Two short shafts carry the tool drive sideways through a robot's wrist, each with a bevel gear at one end and a spur gear at the other. Both are the same piece: 1,600 a year.

Datum: the bevel gears' common apex; z along the shaft.
- Bevel gear: bore 12, internal spline module 0.5 with 22 teeth from z = 15.5; its hub ends at z = 32.
- Bearings 12 × 28 × 8 at z = 32 to 40 and 73 to 81.
- Oil seal for a 16 mm shaft, z = 65 to 69, already in its housing when the shaft enters with the bevel end first.
- Spacer 12 × 16, z = 81 to 87.
- Spur gear: same spline, z = 87 to 101, held endways by a washer and screw.
- 22.5 N m peak, up to 4,500 rpm, in oil.

The bearings and the bevel gear have 12 mm bores, so the shaft is 12 mm at both ends and 16 mm between the bearings. That one thick step spaces the inner rings 33 mm apart and serves as the seal's track.

The step's leading edge starts at 14.5 mm and rises at 15°, so it opens the seal's lip without cutting it. The track is induction-hardened and ground.

Each end has an involute spline and, behind it, a 9.7 mm relief where the hob runs out. A short plain length next to the bevel end's spline centres that gear. An M5 thread in the other end takes the screw for the spur gear's washer.

Relief and thread meet at the weakest section: 22.5 N m gives about 135 MPa in torsion there. 42CrMo4 bears that with a good margin, which plain mild steel would not.

The part in build123d (millimetres):

```python
"""Cross shaft."""

import math
from collections import namedtuple
from build123d import *

LEAD_IN = 0.5
RAMP = 15  # degrees, of an edge that a seal is pushed over
SNUG = 0.01  # of a bearing on its shaft: the mean interference of k5
BACKLASH = 0.12
SPLINE_PLAY = 0.03
SMALL_SPLINE = (0.5, 22)
LARGE_SPLINE = (0.5, 48)
SLEEVE_SPLINE = (1, 18)
HOB_ROOM = {SMALL_SPLINE: 5, LARGE_SPLINE: 6.5, SLEEVE_SPLINE: 10}
HUB_PILOT = 5.5  # behind its spline a hub is centred on the plain shaft
REAM_ROOM = 2  # drilled under a blind reamed hole
PITCH = {3: 0.5, 4: 0.7, 5: 0.8, 6: 1, 8: 1.25, 10: 1.5, 12: 1.75, 16: 2, 20: 2.5, 24: 3}
KEY = {6: (6, 3.5, 2.8), 10: (8, 5, 3.3)}  # DIN 6885 by width: height, depth in the shaft, depth in the hub
Holes = namedtuple("Holes", "at spots d depth kind through pitch sink", defaults=("drill", False, None, 0))  # kind: drill, tap, ream, flat; sink: a 90 degree mouth
Round = namedtuple("Round", "outside inside threads ramps", defaults=((), (), ()))  # steps (d, from, to); threads (d, pitch, from, to, male); ramps (z, d there, 1 outside or -1 inside)
Teeth = namedtuple("Teeth", "module count z0 z1")
Shaft = namedtuple("Shaft", "blank teeth keyways holes splines sockets flats backlash", defaults=((),) * 6 + (BACKLASH,))  # splines and their sockets are Teeth


def right(x, y=0, z=0):
    return Plane((x, y, z), (0, 1, 0), (1, 0, 0))


def left(x, y=0, z=0):
    return Plane((x, y, z), (0, 1, 0), (-1, 0, 0))


def up(z, x=0, y=0):
    return Plane((x, y, z), (1, 0, 0), (0, 0, 1))


def polar(radius, angle, centre=(0, 0)):
    return centre[0] + radius * math.cos(math.radians(angle)), centre[1] + radius * math.sin(math.radians(angle))


def corners(u, v, centre=(0, 0)):
    return tuple((centre[0] + a * u, centre[1] + b * v) for a, b in ((-1, -1), (1, -1), (1, 1), (-1, 1)))


def oblong(u0, u1, v0, v1, r=0):
    return (u0, v0, r), (u1, v0, r), (u1, v1, r), (u0, v1, r)


def outline(points):
    """The face inside corners (u, v) or (u, v, radius)."""
    spots, rim = [Vector(p[0], p[1]) for p in points], []
    for k, (point, here) in enumerate(zip(points, spots)):
        radius = point[2] if len(point) > 2 else 0
        a, b = (spots[k - 1] - here).normalized(), (spots[(k + 1) % len(spots)] - here).normalized()
        half = math.radians(a.get_angle(b)) / 2
        back = radius / math.tan(half)
        rim.append((here + a * back, here + (a + b).normalized() * (radius / math.sin(half) - radius), here + b * back) if radius else (here,))
    edges = []
    for corner, following in zip(rim, rim[1:] + rim[:1]):
        if len(corner) == 3:
            edges.append(Edge.make_three_point_arc(*corner))
        if (following[0] - corner[-1]).length > 1e-6:
            edges.append(Edge.make_line(corner[-1], following[0]))
    return Face(Wire(edges))


def pad(at, points, z0, z1, mode=Mode.ADD):
    extrude(at.offset(z0) * outline(points), z1 - z0, dir=at.z_dir, mode=mode)


def turn(profile, at=Plane.XY, mode=Mode.ADD):
    """Revolves corners (diameter, z) or (diameter, z, radius) about the z axis of at."""
    half = Plane(at.origin, at.x_dir, -at.y_dir) * outline([(p[0] / 2, *p[1:]) for p in profile])
    revolve(half, Axis(at.origin, at.z_dir), mode=mode)


def rods(at, spots, d, z0, z1):
    return [Solid.make_cylinder(d / 2, z1 - z0, Plane(at.from_local_coords((u, v, z0)), at.x_dir, at.z_dir)) for u, v in spots]


def pitch_of(holes):
    return holes.pitch or PITCH[holes.d]


def drill(*groups):
    """Under a blind thread the tap drill goes three pitches further."""
    cores = [rod for holes in groups if holes.kind == "tap" and not holes.through
             for rod in rods(holes.at, holes.spots, holes.d - pitch_of(holes), -holes.depth - 3 * pitch_of(holes), -holes.depth)]
    cores += [holes.at * Pos(u, v, -holes.depth) * Rot(180, 0, 0) * Solid.make_cone(holes.d / 2, 0, 0.3 * holes.d)
              for holes in groups if holes.kind == "drill" and not holes.through for u, v in holes.spots]
    cores += [rod for holes in groups if holes.kind == "ream" and not holes.through
              for rod in rods(holes.at, holes.spots, holes.d - 0.3, -holes.depth - REAM_ROOM, -holes.depth)]
    cores += [holes.at * Pos(u, v) * Rot(180, 0, 0) * Solid.make_cone(holes.sink / 2, 0, holes.sink / 2) for holes in groups if holes.sink for u, v in holes.spots]
    if groups:
        add([rod for holes in groups for rod in rods(holes.at, holes.spots, holes.d, -holes.depth, 0)] + cores, mode=Mode.SUBTRACT)


def stepped(steps, side, ramps=()):
    """The corners of a run of steps, with a lead-in or a ramp on each outer edge; side is 1 on a shaft and -1 in a bore."""
    def edge(d, z, way):
        mouth = next((mouth for at, mouth, on_side in ramps if on_side == side and math.isclose(at, z)), None)
        return [(mouth, z), (d, z + way * abs(mouth - d) / 2 / math.tan(math.radians(RAMP)))] if mouth else [(d - 2 * side * LEAD_IN, z), (d, z + way * LEAD_IN)]

    points = []
    for k, (d, z0, z1) in enumerate(steps):
        low = k == 0 or side * (d - steps[k - 1][0]) > 2 * LEAD_IN
        high = k == len(steps) - 1 or side * (d - steps[k + 1][0]) > 2 * LEAD_IN
        points += edge(d, z0, 1) if low and d else [(d, z0)]
        points += edge(d, z1, -1)[::-1] if high and d else [(d, z1)]
    return [point for point, before in zip(points, [None] + points) if not ramps or point != before]


def lathe(blank):
    inside = blank.inside or [(0, blank.outside[0][1], blank.outside[-1][2])]
    turn(stepped(blank.outside, 1, blank.ramps) + stepped(inside, -1, blank.ramps)[::-1])


def half_tooth(module, count, radius, backlash=BACKLASH):
    """Half the angle that a 20 degree involute tooth fills at that radius."""
    pitch_radius, pressure = module * count / 2, math.radians(20)
    there = math.acos(min(1, pitch_radius * math.cos(pressure) / radius))
    return math.degrees(math.pi / 2 / count - backlash / 2 / pitch_radius + math.tan(pressure) - pressure - math.tan(there) + there)


def hob(teeth, backlash=BACKLASH):
    """Cuts the gaps; a tooth stands on +x."""
    module, count, z0, z1 = teeth
    root, tip = module * (count / 2 - 1.25), module * (count / 2 + 1.05)
    foot = max(module * count / 2 * math.cos(math.radians(20)), root + 0.25 * module)
    edges = []
    for k in range(count):
        rise, fall, following = ([polar(r, 360 * n / count + side * half_tooth(module, count, r, backlash)) for r in (root, foot, (foot + tip) / 2, tip)]
                                 for n, side in ((k, -1), (k, 1), (k + 1, -1)))
        edges += [Edge.make_line(*rise[:2]), Edge.make_three_point_arc(*rise[1:]), Edge.make_line(rise[3], fall[3]),
                  Edge.make_three_point_arc(*fall[:0:-1]), Edge.make_line(fall[1], fall[0]), Edge.make_line(fall[0], following[0])]
    extrude(up(z0) * Face(Wire.make_circle(tip + module), [Wire(edges)]), z1 - z0, dir=(0, 0, 1), mode=Mode.SUBTRACT)


def crest(spline):
    """The step of a shaft that an involute spline is hobbed on."""
    return spline.module * (spline.count + 1.6), spline.z0, spline.z1


def splined(size, end, seat):
    """The spline from a shaft's end toward the seat at z, short of it by the room that the hob needs."""
    return Teeth(*size, *sorted((end, seat - math.copysign(HOB_ROOM[size], seat - end))))


def relief(spline, way):
    """The step that the hob runs out in, above (1) or below (-1) the spline."""
    z = spline.z1 if way > 0 else spline.z0
    return spline.module * (spline.count - 2.6), *sorted((z, z + way * HOB_ROOM[spline[:2]]))


def between(splines, *steps):
    """The steps of a shaft with a spline on each end."""
    return [crest(splines[0]), relief(splines[0], 1), *steps, relief(splines[1], -1), crest(splines[1])]


def socket_outline(socket):
    module, count = socket[:2]
    radii = [module * (count / 2 + height) for height in (-0.7, -0.2, 0.3, 0.9)]
    return [polar(r, 360 * k / count + side * half_tooth(module, count, r, 0)) for k in range(count) for side in (-1, 1) for r in radii[::-side]]


def spline_socket(socket):
    pad(Plane.XY, socket_outline(socket), socket.z0, socket.z1, Mode.SUBTRACT)


def broach(way):
    pad(Plane.XY, oblong(0, way.d / 2 + KEY[way.width][2], -way.width / 2, way.width / 2), way.z0, way.z1, Mode.SUBTRACT)


def flat_faces(flats):
    return [(at(side * flats.across / 2, 0, (flats.z0 + flats.z1) / 2), corners(flats.d / 2, (flats.z1 - flats.z0) / 2)) for at, side in ((right, 1), (left, -1))]


Mitre = namedtuple("Mitre", "module count face web hub nose back bore spline")
SMALL_MITRE = Mitre(2, 20, 8, 15.5, 24, 17, 32, 12, SMALL_SPLINE)


def mitre_seat(gear):
    """How far from the apex the plain part of its shaft begins."""
    return gear.back - HUB_PILOT + 0.5


SPUR = Teeth(2, 21, 87, 101)
CARTRIDGE_END = 81
CROSS_SEATS = (mitre_seat(SMALL_MITRE), SPUR.z0 - 2)
CROSS_SPLINES = [splined(SMALL_SPLINE, *ends) for ends in zip((SMALL_MITRE.web, SPUR.z1 - 0.2), CROSS_SEATS)]
CROSS_SHAFT = Shaft(Round(between(CROSS_SPLINES, (12 + SNUG, CROSS_SEATS[0], 40), (16, 40, CARTRIDGE_END - 8), (12 + SNUG, CARTRIDGE_END - 8, CROSS_SEATS[1])),
                          ramps=[(40, 14.5, 1)]),
                    holes=[Holes(up(CROSS_SPLINES[1].z1), [(0, 0)], 5, 11, "tap")], splines=CROSS_SPLINES)
shaft = CROSS_SHAFT

with BuildPart() as piece:
    lathe(shaft.blank)
    for teeth in shaft.teeth:
        hob(teeth, shaft.backlash)
    for spline in shaft.splines:
        hob(spline, SPLINE_PLAY)
    for socket in shaft.sockets:
        spline_socket(socket)
    for way in shaft.keyways:
        broach(way)
    for flats in shaft.flats:
        for at, points in flat_faces(flats):
            pad(at, points, 0, flats.d / 2, Mode.SUBTRACT)
    drill(*shaft.holes)

result = piece.part
```
